This is the front left corner upright of a freestanding cabinet with a 25 mm top. Heights are from the floor, depths from the cabinet's front.

1. It reaches up to the underside of the top, at 1372, and carries about 600 N down to a push-in glide 20 across and 3 thick, with a 12 mm stem for a 6 mm hole.
2. Three long rails butt against its inner side, flush with the front. Depth x height and upper face: 30 x 38 at 108; 46 x 19 at 1086; 25 x 38 at 1372.
3. From 70 to 1372, an end frame with 6 mm tongues, 17.5 long, enters its rear face, centred 38 from the inner side.
4. Shelf pins, 5 across and 7.5 deep, sit 27 back: five from 357.5 and five from 677.5, at a 32 pitch.
5. Three door hinges centre on 194, 587.5 and 981, with screws 9.5 back and at 0 and ±21.
6. The front shows saw marks. The cabinet must resist tipping forwards.
7. 2,000 a year.

Everything meets in this piece, so its section follows from keeping the holes apart. It is acacia, laminated and planed to 76 x 36, then routed and bored.

The groove for the end frame is 6.2 wide and 18 deep, which leaves 18 mm of wood in front of it. Its lower end is round, as the cutter leaves it. Each rail gets two 8 mm dowels in holes 21 deep; these stop 14 mm short of the groove. The pin holes are only 9.5 deep. The 46 mm rail is too low for dowels one above the other, so its two lie side by side, 10 and 26 back.

Below 70 the inner side tapers by 16, to a foot 60 wide. The glide is centred across that foot, but only 10 mm behind the front face, so the tipping edge lies as far forward as the post allows.

The outline edges are broken by 2 mm. The front is scored up to 0.8 deep.

CAD program (FreeCAD, mm):

```python
"""Left front post. The origin is on the floor, under the inner front edge."""

import FreeCAD as App
import Part
from FreeCAD import Vector

FIT = 0.2
POST_EASE = 2
TONGUE_T, GROOVE_D = 6, 18  # one tongue and groove for doors, ends and top
GROOVE_W = TONGUE_T + FIT
PILOT, SCREW_ROOM = 0.7, 0.5  # pilot hole as a share of the screw; room round a screw and under its tip
HOLE_ROOM = 2  # spare depth for a dowel, pin or stem
SAW_DEPTH, SAW_REPEAT, SAW_AT = 0.8, 150, (5, 12, 33, 47, 52, 76, 98, 105, 129, 141)  # places within one repeat
SAW_SPANS = (0.1, 0.9), (0.4, 0.9), (0.1, 0.6), (0.2, 0.9), (0.1, 0.5)  # from and to, as shares of the face's width
RAIL_DOWEL = (8, 40, 21)
HINGE_SCREW = (3.5, 16)
HINGE_T = 1.5
HINGE_SINK = 7.4
HINGE_HX = 13
HINGE_HY = (-21, 0, 21)
SUPPORT_D = 5
SUPPORT_IN = 7.5
HEIGHT = 1397
TOP_T, POST_W, FOOT_TAPER = 25, 76, 16
CLEARANCE, RAIL_H, LIP, NICHE_H = 70, 38, 19, 248
POST_D = 36
DOWEL_IN = 10
DOWEL_PITCH = 16
SILL_Z, CASE_H = CLEARANCE + RAIL_H, HEIGHT - TOP_T
NICHE_Z = CASE_H - RAIL_H - NICHE_H
HEAD_Z = NICHE_Z - LIP
SHELF_Z = 443, 763
SHELF_Y = 22
SHELF_LIP_D = 10
PIN_PITCH = 32
PIN_HOLES = 5
PIN_Y = SHELF_Y + SHELF_LIP_D / 2
PIN_Z = [z - LIP - SUPPORT_D / 2 for z in SHELF_Z]
PIN_ROW = [z + (k - PIN_HOLES // 2) * PIN_PITCH for z in PIN_Z for k in range(PIN_HOLES)]
GAP = 2
HINGE_IN = 84
DOOR_Z = SILL_Z + GAP
TALL = HEAD_Z - GAP - DOOR_Z
HINGE_Z = HINGE_IN, TALL / 2, TALL - HINGE_IN
HINGE_OUT = 3.5  # the pin stands so far before the front
HINGE_SCREW_Y, HINGE_SEAT = HINGE_HX - HINGE_OUT, HINGE_T + HINGE_SCREW[0] - HINGE_SINK / 2  # a screw's place, and its head over the wood
GLIDE_D = 20
GLIDE_T = 3
GLIDE_STEM_D = 6
GLIDE_STEM_L = 12
GLIDE_Y = GLIDE_D / 2  # at the foot's outer face, against tipping


def saw_cut(length):
    """A vee along x that is deepest in its middle and runs out at both ends."""
    middle = [
        Vector(0, SAW_DEPTH, 0),
        Vector(0, 0, SAW_DEPTH),
        Vector(0, -SAW_DEPTH, 0),
        Vector(0, 0, -SAW_DEPTH),
    ]
    faces = [
        Part.Face(Part.makePolygon([a, b, end, a]))
        for end in (Vector(-length / 2, 0, 0), Vector(length / 2, 0, 0))
        for a, b in zip(middle, middle[1:] + middle[:1])
    ]
    return Part.Solid(Part.Shell(faces))


def saw_marks(body, top, length, width):
    """Scores the front face, from the middle of its top edge down."""
    along = [start + x for start in range(0, int(length), SAW_REPEAT) for x in SAW_AT if start + x < length - SAW_AT[0]]
    for k, (a, b) in enumerate(SAW_SPANS):
        vee = saw_cut((b - a) * width)
        places = [Vector((a + b - 1) / 2 * width, 0, -x) for x in along[k :: len(SAW_SPANS)]]
        body = body.cut([vee.translated(top + place) for place in places])
    return body


def bore(diameter, depth, y, z):
    """A hole's cylinder, from the inner face into the post."""
    return Part.makeCylinder(diameter / 2, depth, Vector(0, y, z), Vector(-1, 0, 0))


outline = [(0, CLEARANCE), (-FOOT_TAPER, GLIDE_T), (-POST_W, GLIDE_T), (-POST_W, CASE_H), (0, CASE_H), (0, CLEARANCE)]
post = Part.Face(Part.makePolygon([Vector(x, 0, z) for x, z in outline])).extrude(Vector(0, POST_D, 0))
post = post.makeChamfer(POST_EASE, [e for e in post.Edges if e.BoundBox.YLength < POST_D / 2])

# groove for end rails and panel
groove_y = POST_D - GROOVE_D
left, right = -(POST_W + GROOVE_W) / 2, -(POST_W - GROOVE_W) / 2
groove_end = Part.Arc(
    Vector(left, groove_y, CLEARANCE),
    Vector(-POST_W / 2, groove_y, CLEARANCE - GROOVE_W / 2),
    Vector(right, groove_y, CLEARANCE),
).toShape()
groove_sides = Part.makePolygon([
    Vector(right, groove_y, CLEARANCE),
    Vector(right, groove_y, CASE_H + GROOVE_W / 2),
    Vector(left, groove_y, CASE_H + GROOVE_W / 2),
    Vector(left, groove_y, CLEARANCE),
])
groove = Part.Face(Part.Wire([groove_end] + groove_sides.Edges)).extrude(Vector(0, GROOVE_D, 0))
post = post.cut(groove)

# inner face: rail dowels, shelf pins and hinge screws
rail_dowels = [(DOWEL_IN, level + z) for level in (SILL_Z, CASE_H) for z in (-LIP / 2, LIP / 2 - RAIL_H)]
rail_dowels += [(y, NICHE_Z - LIP / 2) for y in (DOWEL_IN, DOWEL_IN + DOWEL_PITCH)]
screw_d, screw_l = HINGE_SCREW
sink_r = screw_d - HINGE_SEAT + SCREW_ROOM / 2
holes = [bore(RAIL_DOWEL[0], RAIL_DOWEL[2], y, z) for y, z in rail_dowels]
holes += [bore(SUPPORT_D, SUPPORT_IN + HOLE_ROOM, PIN_Y, z) for z in PIN_ROW]
for z in [DOOR_Z + z + dz for z in HINGE_Z for dz in HINGE_HY]:
    pilot = bore(round(PILOT * screw_d, 1), screw_l - HINGE_SEAT + SCREW_ROOM, HINGE_SCREW_Y, z)
    sink = Part.makeCone(sink_r, 0, sink_r, Vector(0, HINGE_SCREW_Y, z), Vector(-1, 0, 0))
    holes.append(pilot.fuse(sink))
post = post.cut(holes)

# glide stem
stem = Part.makeCylinder(
    GLIDE_STEM_D / 2,
    GLIDE_STEM_L + HOLE_ROOM,
    Vector(-(POST_W + FOOT_TAPER) / 2, GLIDE_Y, GLIDE_T),
)
post = post.cut(stem)

post = saw_marks(post, Vector(-POST_W / 2, 0, CASE_H), CASE_H - CLEARANCE, POST_W)

result = post.removeSplitter()
Part.show(result)
```
